Design the handwheel of a small valve, 400 a year. Datum: the outer end of the valve's steel barrel; plus is outwards, valve shut.
- Barrel: thread 9/16-24 UNEF from -10.7 to -0.8, the last 0.7 mm at each end chamfered.
- Beyond it a fixed ring, 12.8 mm across, to +9.1, with a groove 9.4 mm across from +0.8 to +6.5.
- Stem: domed end, 5 mm across, at +11.2, pushed inwards by the knob through a hard disc, 6 x 1.2 mm. A 9 mm clip on it reaches +9.9.
- The knob must stop 1.9 mm outwards and be free to go 1 mm inwards past shut. Two M4 screws serve as stops: thread 4 mm, then a 2.8 x 1.6 mm dog; head 5.5 mm.
- Label: 26 mm disc, 0.3 mm thick.
- The vessel's lid ends at -9.4, 11.6 mm below the axis.
- Gloved hand, 1.5 N m; thrust to 1.6 kN. Bake-out at 120 °C.

I turn it from 6061-T6 and anodise it; it is light and does not gall on the steel thread as stainless would. The knurled rim is 35 mm across, so 1.5 N m takes 86 N at the fingers. It would foul the lid, so it sits outboard, and a 22.2 mm hub reaches back to -6.9.

The thread is 7.8 mm long. About 5.4 mm engages when shut and 3.5 mm when open. A 13.2 mm bore clears the ring.

The stop screws sit on spot faces at 10.6 mm radius, with 4 mm of thread below. Their dogs reach 5 mm radius, 1.4 mm inside the ring's edge. Centred at +3.2, they meet the groove's outer wall after 1.9 mm.

The dome would dent aluminium, so the hard disc lies in a 6.2 mm pocket. The floor is 3.9 mm thick, but 2 mm under the disc, and at 1.6 kN I expect it close to yield: the part's weak spot. A 0.7 mm recess protects the label.

The model, in build123d:

```python
"""Knob. z runs outwards from the hub's mouth, which lies at -6.9 from the barrel's outer end with the valve shut.

KNOB_AT and the places worked out from it, down to SET_AT, count from the back of the valve's body, 44.4 mm inside that end.
"""

from math import pi
from build123d import *

THREAD_D = 14.29
STROKE = 1.6
THRUST_LAND = 1.3
STOP_RIM_T = 1.2
SEAT_WASHER_T = 0.5
CLIP_T = 0.7
KNOB_D, KNOB_LEN, RIM_FROM, RIM_TO = 35, 22, 13.4, 20.2
KNURL_ROOT_D, KNURL_STARTS, KNURL_LEAD, KNURL_ROWS = 34.3, 72, 150, 5
KNURL_FROM = (RIM_FROM + RIM_TO - (KNURL_ROWS - 1) * KNURL_LEAD / KNURL_STARTS / 2) / 2
HUB_D, HUB_EDGE, HUB_FILLET, FACE_D = 22.2, 0.8, 2, 27.6
LABEL_SEAT_D = 26.6
LABEL_SEAT_DEPTH = 0.7
KNOB_THREAD_LEN, KNOB_BORE, KNOB_DEPTH = 7.8, 13.2, 17.4
PAD_T = 1.2
PAD_SEAT_D = 6.2
PAD_SEAT_AT = 19.3
SET_D = 4
SET_DOG_D = 2.8
SET_SEAT_D, SET_SEAT_R = 6, 10.6  # spot faces for the heads
OPEN_SPARE, SHUT_SPARE = 0.3, 1  # the knob's free travel past each end of the stroke
KNOB_AT = 37.5
THRUST_AT = KNOB_AT + PAD_SEAT_AT - PAD_T
CLIP_AT = THRUST_AT - THRUST_LAND - CLIP_T
SEAT_WASHER_AT = CLIP_AT - SEAT_WASHER_T
COLLAR_AT = SEAT_WASHER_AT - SHUT_SPARE
STOP_AT = COLLAR_AT - STOP_RIM_T
SET_AT = STOP_AT - OPEN_SPARE - STROKE - SET_DOG_D / 2
ON_BASE = (Align.CENTER, Align.CENTER, Align.MIN)
HANGING = (Align.CENTER, Align.CENTER, Align.MAX)
SET_PLACES = [Location(Plane((x * SET_SEAT_R, y * SET_SEAT_R, SET_AT - KNOB_AT), z_dir=(x, y, 0))) for x, y in ((-1, 0), (0, -1))]


def corners(sketch, radius):
    """The corners of a half section that lie at this radius, lowest first."""
    return sketch.vertices().filter_by(lambda v: abs(v.X - radius) < 1e-6).sort_by(Axis.Y)


def diamond():
    """One point of the knob's knurl."""
    wide, long, sunk = 0.48 * pi * KNURL_ROOT_D / KNURL_STARTS, 0.48 * KNURL_LEAD / KNURL_STARTS, 0.02
    with BuildPart() as point:
        with BuildSketch(Plane.XY.offset(KNURL_ROOT_D / 2 - sunk)):
            Polygon((long, 0), (0, wide), (-long, 0), (0, -wide), align=None)
        extrude(amount=(KNOB_D - KNURL_ROOT_D) / 2 + sunk, taper=40)
    return point.part


with BuildPart() as knob:
    with BuildSketch(Plane.XZ) as section:
        Polygon((0, 0), (HUB_D / 2, 0), (HUB_D / 2, RIM_FROM), (KNURL_ROOT_D / 2, RIM_FROM),
                (KNURL_ROOT_D / 2, RIM_TO), (FACE_D / 2, KNOB_LEN), (0, KNOB_LEN), align=None)
        fillet(corners(section, HUB_D / 2)[1], HUB_FILLET)
        chamfer(corners(section, HUB_D / 2)[0], HUB_EDGE)
    revolve(axis=Axis.Z)
    with Locations((0, 0, KNOB_LEN)):
        Hole(LABEL_SEAT_D / 2, LABEL_SEAT_DEPTH)
    Hole(THREAD_D / 2, KNOB_THREAD_LEN)
    Cylinder(KNOB_BORE / 2, KNOB_DEPTH, align=ON_BASE, mode=Mode.SUBTRACT)
    Cylinder(PAD_SEAT_D / 2, PAD_SEAT_AT, align=ON_BASE, mode=Mode.SUBTRACT)
    with Locations(*SET_PLACES):
        Cylinder(SET_D / 2, SET_SEAT_R, align=HANGING, mode=Mode.SUBTRACT)
        Cylinder(SET_SEAT_D / 2, KNOB_D, align=ON_BASE, mode=Mode.SUBTRACT)
    with Locations(*[Pos(0, 0, KNURL_FROM + row * KNURL_LEAD / KNURL_STARTS / 2) * Rot(0, 0, row * 180 / KNURL_STARTS)
                     for row in range(KNURL_ROWS)]):
        with PolarLocations(0, KNURL_STARTS):
            add(diamond(), rotation=(0, 90, 0))

result = knob.part
```
